Design the front lid of a robot servo for indoor use, 100,000 a year. From the output axis at the case's back, it reaches from the seam at z 28.5 to the face at z 34, over x −11.25 to 35.25 and y ±14.25; a 20.5 mm horn turns above z 33.2 and its 8 mm hub above z 32.1, and four 2.5 mm countersunk screws hold the lid at x −8 and 32, y ±11. It carries a 10x2.5 bearing from z 29.5 up, under 90 N, and steadies the tips of gear pins of 1, 1.5 and 2 mm at (17.80, −4.27), (20.31, 3.90) and (10.71, 3.90), which end at z 33.1, 33.1 and 31.8 and are loaded along 0°, 60° and 90° from x, both ways. It also keeps the gears on these pins; their end faces lie at z 31.1, 31 and 29.1. Two 2 mm dowels at (−2, −11.5) and (32.2, 2.5), ending at z 31.8, locate it, and M2.5 tapping screws enter the face at x 8, y ±11.

Five steel pins stand in another part and must all enter this one, so a difference in shrinkage must not jam them. Only the first dowel gets a round seat, 2.01 mm. The second gets a slot that points at the first, with 0.4 mm of travel.

Each gear pin enters a slot 0.04 mm wider than itself and 0.12 longer, lying across its load. The sides carry most of the force, and along the slot a tight mesh can ease.

The bearing is pressed in from inside, 0.04 mm tight, against a 0.8 mm lip round an 8.8 mm opening. The horn turns in a recess 21 mm across and 1.2 deep.

PA6-GF30 suits these loaded seats. Every feature faces front or back, so an open-and-shut mould does. Floors are 1.2 mm, but 1.05 under the label and 0.8 to 0.9 at the ends of the gear pins' and M2.5 screws' holes, with bosses where the bearing, pins, dowels and screws need depth. The gear pins' bosses stop 0.1 mm short of the gears, which leaves them free to turn. Corner pockets 3 mm deep sink the screw heads, and a lip at the seam enters the neighbouring shell.

The model, in CadQuery:

```python
"""Front shell."""

import cadquery as cq
from math import acos, atan2, copysign, cos, degrees, dist, radians, sin, tan

length, width, depth = 46.5, 28.5, 34
horn_end = -11.25
mid_x = horn_end + length / 2
corner_chamfer, edge_break = 2, 0.3
back_seam = 5.5
front_seam = depth - back_seam
pocket_r, pocket_depth = 3.25, 3
screw_pitch = (40, 22)
corners = [(mid_x + i * screw_pitch[0] / 2, j * screw_pitch[1] / 2) for i in (-1, 1) for j in (-1, 1)]
draft = 0.6
lid_wall = 1.7
skin = 1.2
rim, lip_h, lip_play = 0.8, 0.8, 0.1  # rebated joint between the shells
lead_in, blend_r = 0.3, 0.4
dowels, dowel_d, dowel_length, dowel_z, dowel_boss_d = [(-2, -11.5), (32.2, 2.5)], 2, 10, 21.8, 4.2
pin_end_play = 0.1
pin_lead = 0.15
dowel_play, slot_play, dowel_travel, pin_travel = 0.01, 0.04, 0.4, 0.08  # in the round seat, across a slot, and so much more along it
pin_slot_turns = (90, 150, 0)  # of gears 1, 2 and 3, in degrees from +x
well_at, well, well_r, well_depth = (-0.2, 11.8), (3.6, 3), 0.9, 0.6  # shallow well in the front face, beside the horn
pilot_d = 2.1
front_hole_depth = 3.5
front_holes = [(8, j * screw_pitch[1] / 2) for j in (-1, 1)]
hole_floor, hole_boss_w = 0.9, 4.2
screw_head_d = 4.5
screw_rim = 0.4
screw_hole_d = 2.7
countersink_depth = 1.3
recess_d, recess_depth = 21, 1.2
# Gears: module, teeth
motor_pinion = (0.3, 9)
wheel_1 = (0.3, 44)
pinion_1 = (0.3, 10)
wheel_2 = (0.3, 47)
pinion_2 = (0.4, 12)
wheel_3 = (0.4, 36)
pinion_3 = (0.4, 12)
output_wheel = (0.4, 45)
gear_3_bearing = 20  # degrees from +x, seen from the output axis
# Stages: z1, pin_d, pin_top, boss_d
stage_1 = (31.1, 1, 33.1, 3.2)
stage_2 = (31, 1.5, 33.1, 3.6)
stage_3 = (29.1, 2, 31.8, 4)
end_float = 0.1
bearing_d = 10
bearing_w = 2.5
outer_bearing_z = 29.5
outer_bearing_top = outer_bearing_z + bearing_w
bearing_lip_d = 8.8
bearing_boss_d = 12.6
bearing_press = 0.04
motor_x = 24.5
type_label, type_label_x, type_label_r, label_recess = (7.6, 13.4), 29.9, 0.8, 0.15


def polar(r, angle, about=(0, 0)):
    return about[0] + r * cos(radians(angle)), about[1] + r * sin(radians(angle))


def heading(a, b):
    return degrees(atan2(b[1] - a[1], b[0] - a[0]))


def centres(wheel, pinion):
    return wheel[0] * (wheel[1] + pinion[1]) / 2


output_at, motor_at = (0, 0), (motor_x, 0)
gear_3_at = polar(centres(output_wheel, pinion_3), gear_3_bearing)
gear_2_at = polar(centres(wheel_3, pinion_2), 0, gear_3_at)
to_gear_1, to_motor, gear_1_to_motor = centres(wheel_2, pinion_1), dist(gear_2_at, motor_at), centres(wheel_1, motor_pinion)
spread = degrees(acos((to_gear_1**2 + to_motor**2 - gear_1_to_motor**2) / (2 * to_gear_1 * to_motor)))
gear_1_at = polar(to_gear_1, heading(gear_2_at, motor_at) - spread, gear_2_at)
arbors = [(stage_1, gear_1_at), (stage_2, gear_2_at), (stage_3, gear_3_at)]


def case_plan(inset=0):
    """The case seen along the axis, or a line that far inside it."""
    return (
        cq.Sketch()
        .push([(mid_x, 0)])
        .rect(length - 2 * inset, width - 2 * inset)
        .reset()
        .vertices()
        .chamfer(corner_chamfer - inset * (2 - 2**0.5))
    )


def blocks(places, x_size, y_size, r=0):
    plan = cq.Sketch().push(places).rect(x_size, y_size).reset()
    return plan.vertices().fillet(r) if r else plan


def corner_plan(r):
    """The four corners, each rounded about its screw and open to the outside."""
    reach = 6
    places = [(x + (reach if x > mid_x else -reach), y + (reach if y > 0 else -reach)) for x, y in corners]
    return blocks(places, 2 * (reach + r), 2 * (reach + r), r)


def room_plan(inset, corner_r, blend=0):
    """The room inside a shell, between its corner posts."""
    x1, y1 = length / 2 - inset, width / 2 - inset
    x0, y0 = screw_pitch[0] / 2 - corner_r, screw_pitch[1] / 2 - corner_r
    outline = [
        (x1, -y0), (x1, y0), (x0, y0), (x0, y1), (-x0, y1), (-x0, y0),
        (-x1, y0), (-x1, -y0), (-x0, -y0), (-x0, -y1), (x0, -y1), (x0, -y0), (x1, -y0),
    ]
    at_walls = "<X or >X or <Y or >Y"
    plan = cq.Sketch().polygon([(mid_x + x, y) for x, y in outline])
    plan = plan.vertices(f"not ({at_walls})").fillet(corner_r).reset()
    if blend:
        plan = plan.vertices(at_walls).fillet(blend).reset()
    return plan


def drafted(plan, z0, z1, angle=draft):
    """Extrudes a plan from z0 to z1, narrowing on the way."""
    return cq.Workplane("XY", origin=(0, 0, z0)).placeSketch(plan).extrude(z1 - z0, taper=angle)


def room(inset, corner_r, z0, z1, blend=0):
    """The room as a solid from z0 to z1, narrowing on the way."""
    lean = abs(z1 - z0) * tan(radians(draft))
    start = room_plan(inset, corner_r, blend)
    end = room_plan(inset + lean, corner_r + lean, blend - lean if blend else 0)
    return (
        cq.Workplane("XY", origin=(0, 0, z0))
        .placeSketch(start, end.moved(cq.Location(cq.Vector(0, 0, z1 - z0))))
        .loft(ruled=True)
    )


def turned(points, at=((0, 0),)):
    """Revolves a section of (radius, z) points about upright axes."""
    body = cq.Workplane("XZ").polyline(points).close().revolve().val()
    return cq.Workplane("XY").pushPoints(at).eachpoint(lambda loc: body.moved(loc))


def boss(at, d, z0, z1, angle=draft):
    """Round bosses or recesses, d across at z0 and narrowing toward z1."""
    return turned([(0, z0), (d / 2, z0), (d / 2 - abs(z1 - z0) * tan(radians(angle)), z1), (0, z1)], at)


def seat(at, d, z0, z1, lead=lead_in):
    """Holes from a chamfered mouth at z0 up to z1."""
    return turned([(0, z0), (d / 2 + lead, z0), (d / 2, z0 + lead), (d / 2, z1), (0, z1)], at)


def slotted_seat(at, turn, across, travel, z0, z1, lead=lead_in):
    """A slot turned that far from +x, from a chamfered mouth at z0 up to z1."""
    wide = across + 2 * lead
    plane = cq.Workplane("XY", origin=(at[0], at[1], z0))
    slot = plane.slot2D(travel + across, across, turn).extrude(z1 - z0)
    mouth = cq.Workplane("XY", origin=(at[0], at[1], z0)).slot2D(travel + wide, wide, turn).extrude(lead, taper=45)
    return slot.union(mouth)


def dowel_bosses(z0, z1):
    """The dowels' bosses, each run into its wall."""
    (x_a, y_a), (x_b, y_b) = dowels
    return (
        cq.Workplane("XY", origin=(0, 0, z0))
        .moveTo(x_a, y_a - dowel_boss_d / 2)
        .slot2D(2 * dowel_boss_d, dowel_boss_d, 90)
        .moveTo(x_b + dowel_boss_d / 2, y_b)
        .slot2D(2 * dowel_boss_d, dowel_boss_d)
        .extrude(z1 - z0, taper=draft)
        .intersect(drafted(case_plan(rim + 2 * lip_play), z0, z1))
    )


def lid_blank():
    """The drafted block with its corner pockets, broken edges and lip."""
    floor = depth - pocket_depth

    def on_outer_rim(e):
        c = e.Center()
        outside = abs(c.x - mid_x) + abs(c.y) > sum(screw_pitch) / 2
        return e.geomType() == "LINE" and abs(c.z - floor) < 0.01 and outside

    return (
        drafted(case_plan(), front_seam, depth)
        .faces(">Z")
        .edges()
        .chamfer(edge_break)
        .cut(drafted(corner_plan(pocket_r), depth, floor))
        .edges()
        .filter(on_outer_rim)
        .chamfer(edge_break)
        .union(drafted(case_plan(rim + lip_play), front_seam, front_seam - lip_h, 3))
    )


def countersinks(floor, way):
    """Seats of the case screws, going that way from the pockets' floors."""
    head_r, hole_r, rim_h = screw_head_d / 2 + 0.1, screw_hole_d / 2, screw_rim - 0.1
    section = [(0, 0), (head_r, 0), (head_r, rim_h), (hole_r, countersink_depth), (hole_r, 4), (0, 4)]
    return turned([(r, floor + way * z) for r, z in section], corners)


ceiling, recess_floor, dowel_floor = depth - skin, depth - recess_depth, dowel_z + dowel_length + pin_end_play
lip_z = front_seam - lip_h

shell = lid_blank().cut(
    room(lid_wall, pocket_r + skin, lip_z, ceiling, 1.5 * blend_r).faces(">Z").edges().fillet(blend_r)
)

# Floor of the horn's recess, bearing boss and bosses of the pins, dowels and front holes
horn_floor = drafted(blocks([(0, 0)], recess_d + 2 * skin, width), ceiling, recess_floor - skin).intersect(
    room(1, pocket_r + skin / 2, ceiling, recess_floor - skin)
)
shell = shell.union(horn_floor).union(boss([output_at], bearing_boss_d, ceiling, outer_bearing_z))
for (z1, pin_d, pin_top, boss_d), at in arbors:
    shell = shell.union(boss([at], boss_d, ceiling, z1 + end_float))
hole_bosses = blocks([(x, y + copysign(0.5, y)) for x, y in front_holes], hole_boss_w, hole_boss_w + 1, 1.5)
shell = (
    shell.union(drafted(hole_bosses, ceiling, depth - front_hole_depth - hole_floor))
    .union(dowel_bosses(ceiling, lip_z))
    .cut(boss([output_at], recess_d, depth, recess_floor))
    .cut(drafted(blocks([well_at], *well, well_r), depth, depth - well_depth))
    .cut(seat([output_at], bearing_d - bearing_press, outer_bearing_z, outer_bearing_top))
    .cut(boss([output_at], bearing_lip_d, depth, outer_bearing_z, 0))
)
for ((z1, pin_d, pin_top, boss_d), at), turn in zip(arbors, pin_slot_turns):
    shell = shell.cut(
        slotted_seat(at, turn, pin_d + slot_play, pin_travel, z1 + end_float, pin_top + pin_end_play, pin_lead)
    )
label = blocks([(type_label_x, 0)], type_label[0] + 0.4, type_label[1] + 0.4, type_label_r + 0.2)
shell = (
    shell.cut(seat(dowels[:1], dowel_d + dowel_play, lip_z, dowel_floor))
    .cut(slotted_seat(dowels[1], heading(*dowels), dowel_d + slot_play, dowel_travel, lip_z, dowel_floor))
    .cut(boss(front_holes, pilot_d, depth, depth - front_hole_depth))
    .cut(countersinks(depth - pocket_depth, -1))
    .cut(drafted(label, depth, depth - label_recess, 0))
)

result = shell
```
